Each phase of a 400 A fused switch needs a conductor from the hinge of its switch blade, under the top of the box, to the upper fuse clip behind the door. Two insulating bases carry it, one with a level seat above it and one with an upright seat behind it; measured from the line where those seats meet, the hinge clip is centred 97 mm back and hangs below, and the fuse clip is centred 81 mm down and faces the door. Both clips are 44 mm long and bolt on with two M6 bolts 22 mm apart along the conductor, while each base offers two M6 screws 25 mm apart across it at the clip's centre, and has pockets 6 mm deep for the heads of the clip's bolts. A 50 kA fault peak pushes the fuse clip sideways with about 525 N; the air is at 40 °C, current density may reach 3.5 A/mm², and 3,000 are needed a year.

One bent bar does the whole run, so there is no extra joint between switch and fuse to heat up. It is half-hard copper, 38 x 6.35 mm, laser cut, bent once through 90 degrees and tin plated. The inside radius is 8 mm, more than the thickness, so the outside of the bend doesn't crack.

The smallest section lies across the two tapped holes at each clip: (38 - 12) x 6.35 = 165 mm², which carries 400 A at 2.4 A/mm².

The clip bolts pass through 6.6 mm clearance holes and clamp copper to copper. The bases are held by their own screws, threaded into the bar, so a current joint doesn't slacken if the plastic creeps. Those screws sit 25 mm apart across the bar, which is the direction in which a fault tries to tip the fuse clip.

Each limb ends 22 mm past its clip's centre, flush with the 44 mm clip.

CAD program (build123d, mm):

```python
"""Link bar, drawn in its place in the box: the two seats meet at y = 138, z = 431, z is up and the door lies toward -y."""

from build123d import *

T = 2
R = 4
TOP = 475
CEILING = TOP - T
CLEAR = 6.6
BAR_W, BAR_T, BAR_R = 38, 6.35, 8  # as thick as the UL 248-12 Class R fuse blades
CLIP_W = 44
CLIP_HIGH = 48
CLIP_BOLTS = (-11, 11)
BAR_BOLTS = (-12.5, 12.5)
STAND = 42
BASE_Z = CEILING - STAND
PIVOT = Vector(235, BASE_Z - BAR_T - CLIP_HIGH)
PAN_Y = 180
FUSE_Z = 228
FUSE_SPAN = 244
FUSE_FACE = PAN_Y - STAND
LINE_Z = FUSE_Z + FUSE_SPAN / 2


def bent(plane, middle, start, end, t=T, r=R, mode=Mode.ADD):
    """Sheet that is bent along a middle line, from start to end along the plane's normal."""
    with BuildSketch(plane.offset(start)) as section:
        with BuildLine():
            FilletPolyline(*middle, radius=r + t / 2)
        trace(line_width=t)
    extrude(section.sketch, end - start, dir=plane.z_dir, mode=mode)


def holes(plane, points, d, depth=1200):
    """Holes that reach depth / 2 to each side of the plane."""
    with Locations(*[plane.location * Pos(*p) for p in points]):
        Cylinder(d / 2, depth, mode=Mode.SUBTRACT)


y, z = FUSE_FACE - BAR_T / 2, BASE_Z - BAR_T / 2
with BuildPart() as p:
    bent(Plane.YZ, [(y, LINE_Z - CLIP_W / 2), (y, z), (PIVOT.X + CLIP_W / 2, z)], -BAR_W / 2, BAR_W / 2, BAR_T, BAR_R)
    for plane, at in ((Plane.XZ, LINE_Z), (Plane.XY, PIVOT.X)):
        holes(plane, [(0, at + v) for v in CLIP_BOLTS], CLEAR)
        holes(plane, [(u, at) for u in BAR_BOLTS], 6)

result = p.part
```
